Inner structure of a robot's cargo door: it joins the outer skin to the door gear and closes the bin. Datum: body centre on the floor; z up, front −y, outward −x.

- Skin: four M4 standoffs end at x −241, at (y, z) = (−70, 465), (105, 465), (−85, 290), (105, 290).
- Bin seal: a soft ring, y −136 to 146, z 242 to 511, corners R55, free face at x −239.3. Squeeze it 1 to 1.5 mm.
- Bin wall behind the seal, x −235 to −231: the door gear passes through two slots, y −150 to 183 at z 210 to 239, and y −115 to 183 at z 515 to 552.
- Doorway round the panel: its upper front edge runs through (y, z) = (−178, 410), (−142, 500), (−119, 540).
- Two arms carry the door: upper faces at z 223 and 528, each with an upright 8 mm pin at (−215, −40). They turn about (x, y) = (−195, 160), and the door stays parallel to itself.
- Guide link: M5 pivot at (−175, −110), above the upper arm.
- Latch: a 6 mm striker plate at (−215, −110), its top at z 224, with M4 threads 26 mm apart along y, adjustable 1.5 mm each way in x. A pull on the door brings 200 N outward here.
- 500 a year.

The job needs one upright face for skin and seal, and two level faces for the arms. A single sheet folded into a C gives all three.

It is 3 mm 5052 aluminium. With its outer face at x −241, the inner face lands at −238 and squeezes the seal by 1.3 mm.

The flanges, at z 224 and 529, leave 1 mm over each arm for the flange of a plastic bush. The door's weight thus rests on the bushes. Their 10 mm seats are reamed in line after folding, because a fold's scatter would otherwise bind the hinge.

The lower flange reaches in to hold the striker. The latch's 200 N pulls in the plane of that flange, where the sheet is stiff. Its two screws pass through slots along x, so the striker can be set to the bolt. The pull runs along these slots, so the screws' clamping has to hold it; that is to be tested. The upper flange has a longer ear for the guide link. The ear reaches y −124, 9 mm past the front end of its slot. But the arms swing the door back as it moves out: when the ear comes to the wall, 51 mm out, it has moved 12 mm back, to y −112, and passes with 3 mm to spare.

The upper front corner is cut off at a slant, outside the seal's round. Laser and press brake suit the volume.

CAD program (build123d, mm):

```python
"""Door panel."""

from collections import namedtuple
from functools import cache
from build123d import *

PANEL_X = -241  # outer face of the door's inner panel
DOOR_BOSSES = [(-70, 465, 30), (105, 465, 30), (-85, 290, 60), (105, 290, 60)]  # (y, z, standoff)
PITCH, CLEAR = {3: 0.5, 4: 0.7, 5: 0.8, 6: 1, 8: 1.25}, {3: 3.4, 4: 4.5, 5: 5.5, 6: 6.6}
SUNK_HEAD = 9
DEEP_SUNK = 0.5
SINKS = {"sink": SUNK_HEAD, "deep sink": SUNK_HEAD + 2 * DEEP_SUNK}
SETTING = 1.5
SHEET = 3
SHAFT_AT, LINK_AT = Vector(-195, 160), Vector(-155, 90)  # the parallelogram's fixed corners
DOOR_REACH = Vector(-20, -200)
HINGE_AT, GUIDE_AT = SHAFT_AT + DOOR_REACH, LINK_AT + DOOR_REACH
LEVER_Z = (215, 520)
LEVER_T = 8
HINGE_D = 8
BUSH_FLANGE = 1
BUSH_WALL = 1
PANEL_Z = LEVER_Z[0] + LEVER_T + BUSH_FLANGE, LEVER_Z[1] + LEVER_T + BUSH_FLANGE + SHEET
PANEL_FRONT, PANEL_BACK, PANEL_BEND = -146, 155, 4
LATCH_AT = Vector(-215, -110)
LATCH_PITCH = 26
STRIKER_NOSE = 18
UP, DOWN, X, Y = Vector(0, 0, 1), Vector(0, 0, -1), Vector(1, 0, 0), Vector(0, 1, 0)
Bore = namedtuple("Bore", "at along d depth kind")  # kind: drill, ream, sink or deep sink (countersunk), tap, or blind (a tapped hole with a floor)


def bores(points, along, d, depth, kind="drill", z=0):
    return [Bore(Vector(point) + UP * z, along, d, depth, kind) for point in points]


def bore_tools(holes):
    tools = []
    for at, along, d, depth, kind in holes:
        profile = [(0, 0), (d, 0), (d, depth), (0, depth)]
        if kind == "blind":
            core, floor = d - PITCH[d], depth + 3 * PITCH[d]
            profile[3:] = [(core, depth), (core, floor), (0, floor + 0.3 * core)]
        if kind in SINKS:
            profile[1:2] = [(SINKS[kind], 0), (d, (SINKS[kind] - d) / 2)]
        tools.append(Solid.revolve(half_section(profile).face(), 360, Axis.Z).moved(Plane(at, z_dir=along).location))
    return tools


def slots(points, z, angle, d, depth):
    """Holes in which a screw can be set along the angle."""
    with BuildPart() as tools:
        with BuildSketch(Plane.XY.offset(z)):
            with Locations(points):
                SlotCenterToCenter(2 * SETTING, d, angle)
        extrude(amount=depth)
    return tools.part.solids()


def chamfered(profile):
    """Corners are (diameter, z) or (diameter, z, chamfer)."""
    corners = []
    for k, (d, z, *size) in enumerate(profile):
        here = Vector(d / 2, z)
        ways = [(Vector(p[0] / 2, p[1]) - here).normalized() for p in (profile[k - 1], profile[(k + 1) % len(profile)])]
        corners += [here + way * size[0] for way in ways] if size else [here]
    return [(round(2 * p.X, 3), round(p.Y, 3)) for p in corners]


def half_section(profile):
    with BuildSketch(Plane.XZ) as section:
        Polygon(*[(d / 2, z) for d, z in chamfered(profile)], align=None)
    return section.sketch


def bent_section(plane, points, t, r):
    """A bent sheet seen along its bends: the points follow one face, and the sheet lies to their left."""
    near = [Vector(p) for p in points]
    lefts = [UP.cross(b - a).normalized() for a, b in zip(near, near[1:])]
    mitres = [lefts[0], *((m + n) / (1 + m.dot(n)) for m, n in zip(lefts, lefts[1:])), lefts[-1]]
    far, outer = [p + m * t for p, m in zip(near, mitres)], [m.cross(n).Z > 0 for m, n in zip(lefts, lefts[1:])]
    with BuildSketch(plane) as section:
        with BuildLine():
            FilletPolyline(*near, radius=[r + t * o for o in outer])
            FilletPolyline(*far, radius=[r + t * (not o) for o in outer])
            Line(near[0], far[0])
            Line(near[-1], far[-1])
        make_face()
    return section.sketch


def plan(points, r, plane=Plane.XY):
    """An outline with its corners rounded."""
    with BuildSketch(plane) as outline:
        Polygon(*points, align=None)
        fillet(outline.vertices(), r)
    return outline.sketch


LATCH_SCREWS = [LATCH_AT + Y * (way * LATCH_PITCH / 2) for way in (-1, 1)]
BUSH_SEAT = HINGE_D + 2 * BUSH_WALL
PANEL_HOLES = bores([HINGE_AT], UP, BUSH_SEAT, SHEET, "ream", PANEL_Z[0]) + bores([HINGE_AT], DOWN, BUSH_SEAT, SHEET, "ream", PANEL_Z[1])


@cache
def make_door_panel():
    """Shuts the bin; its flanges lie on the two arms."""
    low, high = PANEL_Z
    guide, latch, narrow, shoulder = GUIDE_AT.X + 15, LATCH_AT.X + STRIKER_NOSE, -218, -110
    tail = [(latch, HINGE_AT.Y + 20), (narrow, PANEL_BACK), (PANEL_X - 20, PANEL_BACK)]
    lower = [(PANEL_X - 20, PANEL_FRONT), (latch, PANEL_FRONT), *tail]
    upper = [(PANEL_X - 20, shoulder), (narrow, shoulder), (GUIDE_AT.X - 5, GUIDE_AT.Y - 14), (guide, GUIDE_AT.Y - 14), (guide, GUIDE_AT.Y + 15), *tail]
    web = [(PANEL_FRONT, low - 20), (PANEL_BACK, low - 20), (PANEL_BACK, high + 20), (shoulder, high + 20), (shoulder, high - 16), (PANEL_FRONT, 470)]
    with BuildPart() as outlines:
        for points, plane, way in ((web, Plane.YZ.offset(PANEL_X), X), (lower, Plane.XY.offset(low), UP), (upper, Plane.XY.offset(high), DOWN)):
            extrude(plan(points, 8, plane), 10, dir=way, both=True)
    with BuildPart() as panel:
        section = bent_section(Plane.XZ.offset(-PANEL_BACK), [(guide, high), (PANEL_X, high), (PANEL_X, low), (latch, low)], SHEET, PANEL_BEND)
        extrude(section, PANEL_BACK - PANEL_FRONT, dir=-Y)
        add(outlines.part, mode=Mode.INTERSECT)
        add(bore_tools(PANEL_HOLES + bores([GUIDE_AT], DOWN, CLEAR[5], SHEET, z=high)
                       + bores([(PANEL_X, y, z) for y, z, _ in DOOR_BOSSES], X, CLEAR[4], SHEET)), mode=Mode.SUBTRACT)
        add(slots(LATCH_SCREWS, low, 0, CLEAR[4], SHEET), mode=Mode.SUBTRACT)
    return panel.part


result = make_door_panel()
```
